Inside a closed robot cabinet, 12 kg of electrical units need one upright carrier, 300 a year. Positions are mm back and mm up from the lowest fixing thread of the front post. Two posts behind the carrier have M5 threads at 0 and 440 back, each at 0, 300 and 590 up. Units on the front face take M4 screws: power supply at 155 back (−7 and 187 up), lift drive 385 (−2, 182), its resistor 326 (0.5, 179.5), filter 275 (408, 532), brake chopper 375 (380.5, 559.5). Two DIN rails are held at 25 and 405 back, 270 and 590 up. A circuit board takes M3 pillars at 40 and 190 back, 425 and 515 up. The main switch sits on the rear face, M4 at 155 back (613, 757). A screen overhead leaves free only what lies below a line from 785 up at 235 back to 695 up at 455. Fitters must change any unit without reaching behind.

Changing a unit from its own side rules out loose nuts, so every fixing is a thread in the plate itself. That sets the thickness: 4 mm gives an M4 screw more than five turns, where 2 mm would give fewer than three.

The plate is flat, 470 × 800 mm, laser-cut from galvanised DX51D and tapped in a jig. The zinc protects it without paint, so the metal cases of the units touch bare metal.

Six 5.5 mm holes take the M5 screws into the posts. The upper rear corner is cut off on a slope, from 770 up at 235 back to 620 up at the rear edge. A square corner would run into the screen. The cut stays 15 mm below the screen's line at its front end and 75 mm at the rear, which leaves room for the screen's leads.

CAD program (build123d, mm):

```python
"""Back plate. y runs back and z up; the lowest fixing thread of the front post lies at y = 285, z = 180. The front face is at x = 120 and looks toward -x."""

from types import SimpleNamespace as Sizes
from build123d import *

WINDOW = (440, 865, 90, 116)
BACK_PLATE = Sizes(x=120, front=270, back=740, bottom=150, top=950, thick=4, rail_y=500, rails=(450, 770), rail_length=400, board=(400, 650))
PLATE_POST = Sizes(side=40, wall=4, length=660, y=(285, 725), screws=(180, 480, 770))  # two posts carry the back plate
AIR_PLATE = Sizes(y=-190, x=(56, 190), top=390, thick=3, foot=40, screws=[(80, -166), (166, -166)], drain=(85, -218))  # a separate plate for the air units; it gives this part no holes
CONTROLLER = Sizes(size=(160, 100), screws=(150, 90), pillar=12)
DEVICES = {
    "Joint supply": ("switch-mode power supply 230 V to 48 V 62 A 3000 W", (440, 270), 280, 180, 65, 4000),
    "Lift drive": ("servo drive 230 V 750 W, CANopen, safe torque off, brake output", (670, 270), 55, 170, 150, 1300),
    "Mains filter": ("mains filter 250 V 20 A", (560, 650), 50, 110, 45, 450),
    "Lift resistor": ("braking resistor 50 ohm 200 W for the lift drive, with thermal switch", (611, 270), 30, 165, 60, 500),
    "Braking resistor": ("brake chopper 48 V with resistor 300 W", (660, 650), 60, 165, 30, 700)}
AIR_DEVICES = {
    "Air regulator": ("filter-regulator G1/4 10 bar with pressure switch and automatic drain", (85, 300), 50, 130, 55, 450),
    "Dump valve": ("3/2 safety exhaust valve 24 V 3 W, G1/4, normally exhausting, with soft start and spool sensor", (135, 300), 40, 90, 50, 380),
    "Pusher valve": ("5/2 solenoid valve 24 V 3 W, G1/8", (172, 300), 24, 80, 40, 130)}
DOWN = (Align.CENTER, Align.CENTER, Align.MAX)
CLEAR = {2.5: 2.9, 3: 3.4, 4: 4.5, 5: 5.5, 6: 6.6, 8: 9, 10: 11}


def outline(points, plane=Plane.XY):
    """A closed outline; a third number rounds that corner."""
    with BuildSketch(plane) as sketch:
        Polygon(*[p[:2] for p in points], align=None)
        for x, y, radius in (p for p in points if len(p) == 3):
            fillet(sketch.vertices().sort_by_distance((x, y, 0))[0], radius)
    return sketch.sketch


def corners(width, height):
    return [(x * width / 2, y * height / 2) for x in (-1, 1) for y in (-1, 1)]


def facing(origin, z_dir, x_dir=None):
    return Location(Plane(origin=origin, z_dir=z_dir, x_dir=x_dir))


def drill(places, d, depth):
    """Plain holes, or tapped holes right through, down from each place."""
    with Locations(*places):
        Cylinder(d / 2, depth, align=DOWN, mode=Mode.SUBTRACT)


def on_plate(y, z):
    return facing((BACK_PLATE.x, y, z), (-1, 0, 0), (0, -1, 0))


def on_air_plate(x, z):
    return facing((x, AIR_PLATE.y, z), (0, -1, 0), (1, 0, 0))


DEVICE_PLACES = {name: on(*device[1]) for devices, on in ((DEVICES, on_plate), (AIR_DEVICES, on_air_plate)) for name, device in devices.items()}
DIN_RAILS = [on_plate(BACK_PLATE.rail_y, z) for z in BACK_PLATE.rails]
ISOLATOR = Sizes(place=facing((BACK_PLATE.x + BACK_PLATE.thick, *WINDOW[:2]), (1, 0, 0), (0, 1, 0)), size=(104, 130, 93), recess=(84, 110, 15), gasket=8)
RAIL_SCREWS = [Pos(side * (BACK_PLATE.rail_length / 2 - 10), 0, 0) for side in (-1, 1)]


def ears(height):
    return [Pos(0, side * (height / 2 + 7), 0) for side in (-1, 1)]


def device_taps(devices):
    return [DEVICE_PLACES[name] * p for name, (_, _, _, height, *_) in devices.items() for p in ears(height)]


BACK_PLATE_TAPS = {4: device_taps(DEVICES) + [rail * p for rail in DIN_RAILS for p in RAIL_SCREWS] + [ISOLATOR.place * p for p in ears(ISOLATOR.size[1])],
                   3: [on_plate(*BACK_PLATE.board) * Pos(*p) for p in corners(*CONTROLLER.screws)]}
BACK_PLATE_SCREWS = [on_plate(y, z) for y in PLATE_POST.y for z in PLATE_POST.screws]

b = BACK_PLATE
with BuildPart() as part:
    extrude(outline([(b.front, b.bottom), (b.back, b.bottom), (b.back, b.top - 150), (520, b.top), (b.front, b.top)], Plane.YZ.offset(b.x)), b.thick)
    drill(BACK_PLATE_SCREWS, CLEAR[5], b.thick)
    for d, places in BACK_PLATE_TAPS.items():
        drill(places, d, b.thick)

result = part.part
```
